Please lay out the operator's panel of a transport robot; one each, 60 a year.

Datum: middle of the console's lower edge, x across, y up the slope. The recess opening is 233 x 228, R20.5, centred at y 134.5. M4 threaded supports stand at (±60.5, 28.5) and (±60.5, 240.5), ends 3.04 under the outer face. The panel lies flush. Behind it a frame leaves 220 x 215 free on the same centre, less 9 mm round each support; it can be notched for a nut.

It carries:
- a 7-inch touch panel, cut-out 192 x 138, bezel 200 x 147, clamped from behind
- a stop button in a 22.3 hole, legend ring 56 across
- three 19 mm buttons, heads 22 across
- two M24 sockets, caps 29 across

Dry indoor use, hands only.

Everything has to fit on one small face, so the bezels decide the layout rather than the holes.

The plate is 3.04 mm mild steel, laser-cut and powder coated, 232 x 227 mm with a 0.5 mm seam. The touch panel takes the upper part, centred at y 157.5, and its bezel ends at y 84. Stop button and push buttons share a row at y 51. The stop is at the left end, at x -87, where its legend ring stays 1 mm inside the plate's edge and 6 mm from the next button's head.

The two sockets stand one above the other at x 35. The upper cap ends 2 mm below the bezel, and 6.2 mm of steel remains between the holes. The lower socket's ring nut, 28 mm across, reaches down to y 23, 4 mm past the edge of the frame's opening at y 27. So the frame must have a notch of 15 mm radius about (35, 37).

Button holes are 19.3 and socket holes 24.3 mm, 0.3 over their threads. The fixing screws are countersunk and clear of every bezel.

The part in CadQuery (millimetres):

```python
"""Console plate."""

import cadquery as cq

PANEL_T = 3.04
CONSOLE_PLATE, CONSOLE_Y = (232, 227, 20), 134.5
CONSOLE_SCREWS = [(x, CONSOLE_Y + y) for x in (-60.5, 60.5) for y in (-106, 106)]
PANEL_Y = 157.5
PANEL_CUTOUT = (192, 138)
ROW_Y, STOP_X, BUTTON_XS = 51, -87, (-42, -6.5, 91.5)
PORT_X, PORT_YS = 35, (67.5, 37)
STOP_THREAD, BUTTON_THREAD, PORT_THREAD, PANEL_PLAY = 22, 19, 24, 0.3  # IEC 60947-5-1: a hole of 22.3
CLEAR = {3: 3.4, 4: 4.5, 5: 5.5, 6: 6.6, 8: 9}  # ISO 273, medium
SINK = {4: 8.96, 5: 11.2}  # ISO 10642 heads


def rounded(size, y=0):
    """A plate with rounded corners from (width, length, radius), its top at z = 0."""
    width, length, radius = size
    return cq.Workplane("XY").center(0, y).rect(width, length).extrude(-PANEL_T).edges("|Z").fillet(radius)


plate = rounded(CONSOLE_PLATE, CONSOLE_Y).cut(rounded((*PANEL_CUTOUT, 2), PANEL_Y))

for points, thread in (
    ([(STOP_X, ROW_Y)], STOP_THREAD),
    ([(x, ROW_Y) for x in BUTTON_XS], BUTTON_THREAD),
    ([(PORT_X, y) for y in PORT_YS], PORT_THREAD),
):
    plate = plate.faces(">Z").workplane(origin=(0, 0, 0)).pushPoints(points).hole(thread + PANEL_PLAY)

# Countersunk clearance holes.
plate = (
    plate.faces(">Z")
    .workplane(origin=(0, 0, 0))
    .pushPoints(CONSOLE_SCREWS)
    .cskHole(CLEAR[4], SINK[4], 90)
)

result = plate
```
